A short shaft takes a belt's drive into a strain wave reducer at a robot's joint. Two per robot, 400 a year. Datum: the reducer-side face of the inner bearing, positive toward the pulley, mm.

- Two ball bearings, bore 15, width 5: at 0 to 5 and 11.2 to 16.2. Both inner rings are to sit tight.
- Wave generator, bore 8 with a keyway for a 2 x 2 x 6 key: from -9.9 to -2. It must be held endways without play.
- Toothed pulley, bore 14 with a keyway for a 5 x 5 x 10 key: from 16.2 to 30.7, belt at 24.2, pitch radius 19.1.
- 0.64 N m, reversing, at up to 2,420 rpm.
- Greased at the reducer end, dry at the pulley.

Three bores in a row, 8, 15 and 14 mm, make this a stepped turned part with milled keyways. It reverses all day on small keys, so it is 42CrMo4, blackened. The 2 mm key carries 0.64 / 0.004 = 160 N.

A collar of 17.6 mm diameter and 2 mm width sits between the wave generator and the inner bearing and locates both. The stub ends 0.2 mm short of the generator's end face. A washer and an M3 screw in the stub therefore press on the generator and draw it against the collar, not on the shaft.

The bearing journal is 15.01 mm, for a light press. The pulley seat is 13.99 mm, so both bearings pass over it freely before they reach their journal. The belt pulls 0.64 / 0.0191 = 34 N plus its tension, only 10.5 mm outside the outer bearing's middle.

The model, in build123d:

```python
"""Input shaft. From the pulley to the wave generator, which an end screw draws against the collar.
The brief's datum lies at z = 44.9 here; z points toward the pulley."""

import math
from build123d import *

def polar(radius, angle, centre=(0, 0)):
    return centre[0] + radius * math.cos(math.radians(angle)), centre[1] + radius * math.sin(math.radians(angle))


LEAD = 0.3
THREAD_PITCH = {2: 0.4, 2.5: 0.45, 3: 0.5, 4: 0.7, 5: 0.8, 6: 1, 8: 1.25, 12: 1}
CORE = {2: 1.6, 2.5: 2.05, 3: 2.5, 4: 3.3, 5: 4.2, 8: 6.8}
RACE_FLANGE = 1.1
MOTOR_SHAFT = 14
PULLEY_LENGTH = 14.5
PULLEY_MID = 8
HOUSING_IN = 46
HOUSING_OUT = 60
PULLEY_AT = HOUSING_OUT + RACE_FLANGE
INPUT_END = 35
INPUT_STUB = 8
INPUT_JOURNAL = 15


def outline(corners):
    """A flat face through corners (x, y) or (x, y, radius)."""
    points = [Vector(c[0], c[1]) for c in corners]
    runs = []
    for k, (corner, here) in enumerate(zip(corners, points)):
        back, on = (points[k - 1] - here).normalized(), (points[(k + 1) % len(points)] - here).normalized()
        radius, half = (corner[2] if len(corner) > 2 else 0), math.radians(back.get_angle(on)) / 2
        reach = radius / math.tan(half)
        runs.append([here + back * reach, here + (back + on).normalized() * (radius / math.sin(half) - radius), here + on * reach] if radius else [here])
    return closed(runs)


def wrapped(discs):
    """The face inside a band laid anticlockwise round discs (x, y, radius); a negative radius presses it in."""
    normals = []
    for a, b in zip(discs, [*discs[1:], discs[0]]):
        normals.append(math.degrees(math.atan2(b[1] - a[1], b[0] - a[0]) - math.acos((a[2] - b[2]) / math.dist(a[:2], b[:2]))))
    runs = []
    for k, (x, y, radius) in enumerate(discs):
        sweep = (normals[k] - normals[k - 1]) % 360 - (360 if radius < 0 else 0)
        runs.append([Vector(*polar(radius, normals[k - 1] + sweep * share, (x, y))) for share in ((0, 0.5, 1) if radius else (0,))])
    return closed(runs)


def closed(runs):
    edges = []
    for run, following in zip(runs, [*runs[1:], runs[0]]):
        if len(run) == 3:
            edges.append(Edge.make_three_point_arc(*run))
        if (following[0] - run[-1]).length > 1e-6:
            edges.append(Edge.make_line(run[-1], following[0]))
    face = Face(Wire(edges))
    return face if face.normal_at().Z > 0 else -face


def slab(face, low, high, mode=Mode.ADD, plane=Plane.XY):
    """Extrudes a flat face between two levels over a plane."""
    extrude(plane.offset(low) * face, high - low, dir=plane.z_dir, mode=mode)


def turned(profile, mode=Mode.ADD):
    """Revolves a profile of (radius, z) corners about z, at each location."""
    add(Solid.revolve(Plane.XZ * outline(profile), 360, Axis.Z), mode=mode)


def under(z):
    """Places for holes that go up from an underside at z; x and y stay as seen from above."""
    return lambda points: Locations(*[Pos(*p, z) * Rot(180, 0, 0) for p in points])


def tapped(size, depth):
    """A blind thread; its core hole is three pitches deeper."""
    floor = -depth - 3 * THREAD_PITCH[size]
    turned([(0, 0), (size / 2, 0), (size / 2, -depth), (CORE[size] / 2, -depth), (CORE[size] / 2, floor), (0, floor)], Mode.SUBTRACT)


def slot(centre, angle, width, travel):
    return wrapped([(*polar(way * travel / 2, angle, centre), width / 2) for way in (-1, 1)])


COLLAR_AT = HOUSING_IN - RACE_FLANGE - 2
WAVE_KEY, PULLEY_KEY = (2, 6, INPUT_END + 4.2, INPUT_STUB / 2 - 1.2), (5, 10, PULLEY_AT + PULLEY_MID, MOTOR_SHAFT / 2 - 3)

stub, journal, seat, start, end = (INPUT_STUB - 0.01) / 2, (INPUT_JOURNAL + 0.01) / 2, (MOTOR_SHAFT - 0.01) / 2, INPUT_END + 0.2, PULLEY_AT + PULLEY_LENGTH
with BuildPart() as part:
    turned([(0, start), (stub - LEAD, start), (stub, start + LEAD), (stub, COLLAR_AT), (8.8, COLLAR_AT), (8.8, COLLAR_AT + 2), (journal, COLLAR_AT + 2),
            (journal, PULLEY_AT - 0.8), (seat, PULLEY_AT - 0.3), (seat, end - 0.5), (seat - 0.5, end), (0, end)])
    for width, length, middle, floor in (WAVE_KEY, PULLEY_KEY):
        slab(slot((0, middle), 90, width, length - width), floor, 10, Mode.SUBTRACT, Plane.YZ)
    with under(start)([(0, 0)]):
        tapped(3, 6.5)

result = part.part
```
